- Front insulator of a 25-pin D plug. It keeps the pins from being pulled out and shows at the mating face.
- Datum: flange front. The shell's D opening is 38.96 x 8.36, corners 2.6, sides 10 degrees, in 0.5 sheet with a 0.8 bend at the rear.
- Back shell inside: 40.3 x 9.7.
- A retainer's face lies 2.4 behind the datum. On it stand 25 pins, 1.0 across, with collars 2.0 x 0.6. Rows of 13 and 12, pitch 2.77, 2.84 apart, staggered by half a pitch.
- The insulator goes over all the pins at once; moulded parts scatter by up to 0.19 over the row.
- The partner's nose can reach 0.4 behind the datum.
- Pull: 3.3 N a pin, 83 N in all.
- UL 94 V-0; 200,000 a year.

A thin plate full of holes has to resist bending, so it is moulded in flame-retardant PBT with 30% glass. Core pins form the holes, and the rim has 1 degree of draft.

The plate fills the space from 2.4 to 0.4 behind the datum; any further forward, the longest nose would strike it. Its front edge is 0.4 larger all round than the shell's opening and seats on the bend, so it can't come through.

The holes are 1.2 for 1.0 pins. That 0.2 of room takes up the scatter when 25 pins enter together. Seats of 2.2 x 0.7 swallow the collars. The ring under each collar is 2.0 mm², or 1.6 MPa at 3.3 N.

Bending is the harder case: 11 N mm a pitch on the webs between holes gives about 20 MPa. I estimate that the plate bears 97 N for long, a thin margin over 83 that needs a test.

CAD program (FreeCAD, mm):

```python
"""Plug insulator."""

from math import radians, tan
import FreeCAD as App
import Part
from FreeCAD import Vector

PITCH, ROW_GAP, D_SLOPE = 2.77, 2.84, 10
SHEET = 0.5
DRAFT = 1
FIT = 0.1


class PLUG:
    ways = 25
    w, h, r = 38.96, 8.36, 2.6
    bore, back = 0, 1.17


SPLIT = 2.4
FACE_SUNK, FACE_LAP = 0.4, 0.4
PIN_D = 1
COLLAR_D = 2
COLLAR_L = 0.6


def ways(c):
    """Contact places in the order of their numbers; a socket counts the other way round."""
    way = 1 if c is PLUG else -1
    rows = ((c.ways // 2 + 1, ROW_GAP / 2), (c.ways // 2, -ROW_GAP / 2))
    return [(way * (k - (n - 1) / 2) * PITCH, y) for n, y in rows for k in range(n)]


def d_face(c, grow, z=0):
    """The connector's D, grown all round."""
    x, y = c.w / 2 - c.r, c.h / 2 - c.r
    narrow = x - 2 * y * tan(radians(D_SLOPE))
    corners = [(-narrow, -y), (narrow, -y), (x, y), (-x, y), (-narrow, -y)]
    outline = Part.makePolygon([Vector(px, py, z) for px, py in corners])
    return outline.makeOffset2D(c.r + grow).Wires[0]


grow = PLUG.back - SHEET - FIT
draft_in = (SPLIT - SHEET) * tan(radians(DRAFT))
plate = Part.makeLoft(
    [d_face(PLUG, grow, -SPLIT), d_face(PLUG, grow - draft_in, -SHEET)], True, True
)
lap = Part.Face(d_face(PLUG, PLUG.bore + FACE_LAP, -SHEET))
plate = plate.fuse(lap.extrude(Vector(0, 0, SHEET - FACE_SUNK)))

# The retainer places the pins, and the insulator goes over all of them at once. Its holes are ISO 273 medium
holes = []
for x, y in ways(PLUG):
    underside = Vector(x, y, -SPLIT)
    holes.append(Part.makeCylinder(PIN_D / 2 + FIT, SPLIT, underside))
    holes.append(Part.makeCylinder(COLLAR_D / 2 + FIT, COLLAR_L + FIT, underside))

result = plate.cut(holes)
Part.show(result)
```
